The knuckle carries a rover's left front wheel and turns it about a vertical M5 pin; from the point where pin and wheel axis cross, the pin's two bearings (5 x 16 x 5) have their outer ends 19 below and 34 above, with an 8 mm spacer sleeve between them, and the wheel's 10 mm axle runs in two bearings (10 x 22 x 6) whose outer end is 48 outboard, and is held by a circlip fitted from inboard. A tie rod's ball, 8 wide, is bolted on with M5 from below, 52.4 behind, 29.2 inboard and 6.5 above; the mirrored right-hand part shares the drawing and also takes the servo's link, 40 behind and 10.5 below, while the frame's underside is 21 above. Under the frame a support block, from 21 above to 28 below, has its outer face 20 inboard and its rear end 17.5 behind; the wheel must turn 30 degrees to the left before the arm meets the block's corner, which is the steering's stop. The wheel's middle, 50 outboard, takes 310 N upward, the tie rod about 60 N, and three are needed a year.

Two crossing bores and a bent arm would mean long milling for three pieces, so the knuckle is powder-printed in PA12 and only its bearing seats are bored.

The wheel bearings stand 30 apart between centres. The outer one takes 310 × 35 / 30 = 362 N, which is 2.7 MPa on its seat. The hub is 32 across, leaving 5 mm of wall. A 23 mm bore from the inboard side lets the inner bearing and circlip go in straight.

Seats are 0.06 mm under the bearing's size, and their shoulders touch only the outer rings. One seat of each pair is 0.2 deeper, so growing nylon does not squeeze the balls. An 8.8 mm bore guides the sleeve.

The arm's top lies 2 mm below the frame. Its inner edge runs 7.5 mm from the pin's axis and meets the support block's corner at 32 degrees, 2 beyond the full turn. A threaded insert goes into the tie rod's boss; the boss for the servo's link stays empty on this side.

The part in FreeCAD (millimetres):

```python
"""Left knuckle."""

import math

import FreeCAD as App
import Part
from FreeCAD import Vector

TYRE_D = 135
HUB_OFFSET = 7
WHEELBASE = 305
FRONT_TRACK = 440
AXLE_Z = TYRE_D / 2
RAIL = 20
AXLE_DROP = 21
FRAME_Z = AXLE_Z + AXLE_DROP
DECK_T = 4
DECK_UNDER = FRAME_Z + RAIL
DECK_Z = DECK_UNDER + DECK_T
KINGPIN_Y = 170
UPPER_DROP = 9.5
LOWER_H = 29
LOWER_T = 7
UPPER_UNDER = DECK_Z - UPPER_DROP
LOWER_UNDER = FRAME_Z - RAIL - LOWER_H
BEARING_625, BEARING_6900 = (5, 8.5, 16, 5), (10, 13.8, 22, 6)  # kingpins and wheels: bore, inner ring, outside, width
SEAT_GRIP, SEAT_SHOULDER = 0.06, 1.5  # a seat in plastic is so much smaller than its bearing; its shoulder meets the outer ring only
SEAT_ROOM = 0.2  # the lower or inner seat is so much deeper than its bearing, so that neither kingpin nor circlip loads the balls when the nylon grows
THRUST_L = 1.5
FORK_GAP = 2
BUSH_L = LOWER_T + FORK_GAP
KNUCKLE_D, KNUCKLE_BORE = 22, 8.8  # the bore keeps the sleeve within 0.4 of the axis
KNUCKLE_LOW = LOWER_UNDER + BUSH_L - AXLE_Z
KNUCKLE_HIGH = UPPER_UNDER - THRUST_L - AXLE_Z
HUB_D, HUB_BACK, HUB_BORE = 32, 11.5, 23  # the inner wheel bearing and the circlip go in straight through this bore
ARM_T, ARM_W, ARM_GAP, DRAG_ARM, TIE_ARM = 7, 15, 2, 40, 60
ARM_BOSS_D, ARM_BOSS_H, INSERT_D, INSERT_L = 12, 1.5, 6, 8
ARM_TOP = FRAME_Z - ARM_GAP
ACKERMANN = math.degrees(math.atan2(KINGPIN_Y, WHEELBASE))  # the arms aim at the middle of the rear axle
TIE_BACK, TIE_IN = TIE_ARM * math.cos(math.radians(ACKERMANN)), TIE_ARM * math.sin(math.radians(ACKERMANN))
AXLE_NOSE = 9
FRONT_JOURNAL = 36
FRONT_SHOULDER_Y = FRONT_TRACK / 2 + HUB_OFFSET - AXLE_NOSE
SNOUT = FRONT_SHOULDER_Y - KINGPIN_Y
SERVO_EAR_T = 2.5
HORN_TO = 28.5
SERVO_Z = FRAME_Z + SERVO_EAR_T
BALL_W = 8
TIE_Z = ARM_TOP - ARM_T - ARM_BOSS_H - BALL_W / 2
DRAG_Z = SERVO_Z - HORN_TO - ARM_BOSS_H - BALL_W / 2


def slot(a, b, width, z0, z1):
    """A round-ended bar between two centres, from height z0 up to z1."""
    a, b = Vector(a[0], a[1], z0), Vector(b[0], b[1], z0)
    tip = (b - a).normalize() * (width / 2)
    side = Vector(-tip.y, tip.x, 0)
    outline = Part.Wire([
        Part.LineSegment(a - side, b - side).toShape(),
        Part.Arc(b - side, b + tip, b + side).toShape(),
        Part.LineSegment(b + side, a + side).toShape(),
        Part.Arc(a + side, a - tip, a - side).toShape(),
    ])
    return Part.Face(outline).extrude(Vector(0, 0, z1 - z0))


def polygon(points):
    """A flat face with these corners."""
    return Part.Face(Part.makePolygon(points + points[:1]))


def bearing_bore(bearing, start, end, neck=None, way_in=None):
    """Half section of a bore with a seat and a lead-in at each end, as (radius, length along it); from way_in a wide bore leads to the first seat."""
    r, shoulder, width = (bearing[2] - SEAT_GRIP) / 2, bearing[2] / 2 - SEAT_SHOULDER, bearing[3]
    side = [(r, 0.5), (r, width), (shoulder, width)] + ([(shoulder, width + 0.8), (neck / 2, width + 0.8)] if neck else [])
    mouth = [(0, start), (r + 0.5, start)] if way_in is None else [(0, way_in), (HUB_BORE / 2 + 0.5, way_in), (HUB_BORE / 2, way_in + 0.5), (HUB_BORE / 2, start)]
    deeper = side[:1] + [(a, b + SEAT_ROOM) for a, b in side[1:]]
    return [*mouth, *[(a, start + b) for a, b in deeper], *[(a, end - b) for a, b in side[::-1]], (r + 0.5, end), (0, end)]


def make_right_knuckle():
    """Kingpin along Z, axle along Y, steering arm to the rear; the arm's inner edge is the stop"""
    r, top = KNUCKLE_D / 2, ARM_TOP - AXLE_Z
    drag, tie = (z + BALL_W / 2 - AXLE_Z for z in (DRAG_Z, TIE_Z))
    body = Part.makeCylinder(r, KNUCKLE_HIGH - KNUCKLE_LOW, Vector(0, 0, KNUCKLE_LOW))
    hub = Part.makeCylinder(HUB_D / 2, HUB_BACK + SNOUT, Vector(0, -HUB_BACK, 0), Vector(0, 1, 0))
    gussets = polygon([
        Vector(-6, y, z)
        for y, z in [(0, KNUCKLE_LOW), (KNUCKLE_D, KNUCKLE_LOW), (SNOUT - 8, -r - 2), (SNOUT - 18, r + 2), (0, KNUCKLE_HIGH - 4)]
    ]).extrude(Vector(12, 0, 0))
    drag_arm = slot((0, 0), (DRAG_ARM, 0), ARM_W, drag + ARM_BOSS_H, top)
    tie_arm = slot((DRAG_ARM, 0), (TIE_BACK, -TIE_IN), ARM_W, top - ARM_T, top)
    ends = [Vector(DRAG_ARM, 0, drag), Vector(TIE_BACK, -TIE_IN, tie)]
    bosses = [Part.makeCylinder(ARM_BOSS_D / 2, ARM_BOSS_H, end) for end in ends]
    knuckle = body.multiFuse([hub, gussets, drag_arm, tie_arm] + bosses).removeSplitter()

    for end in ends:
        knuckle = knuckle.cut(Part.makeCylinder(INSERT_D / 2, INSERT_L + 2, end))
    kingpin_bore = polygon([Vector(a, 0, b) for a, b in bearing_bore(BEARING_625, KNUCKLE_LOW, KNUCKLE_HIGH, neck=KNUCKLE_BORE)])
    knuckle = knuckle.cut(kingpin_bore.revolve(Vector(0, 0, 0), Vector(0, 0, 1), 360))
    axle_bore = polygon([Vector(a, b, 0) for a, b in bearing_bore(BEARING_6900, SNOUT - FRONT_JOURNAL, SNOUT, way_in=-HUB_BACK)])
    knuckle = knuckle.cut(axle_bore.revolve(Vector(0, 0, 0), Vector(0, 1, 0), 360))
    return knuckle.removeSplitter()


result = make_right_knuckle().mirror(Vector(0, 0, 0), Vector(0, 1, 0))
Part.show(result)
```
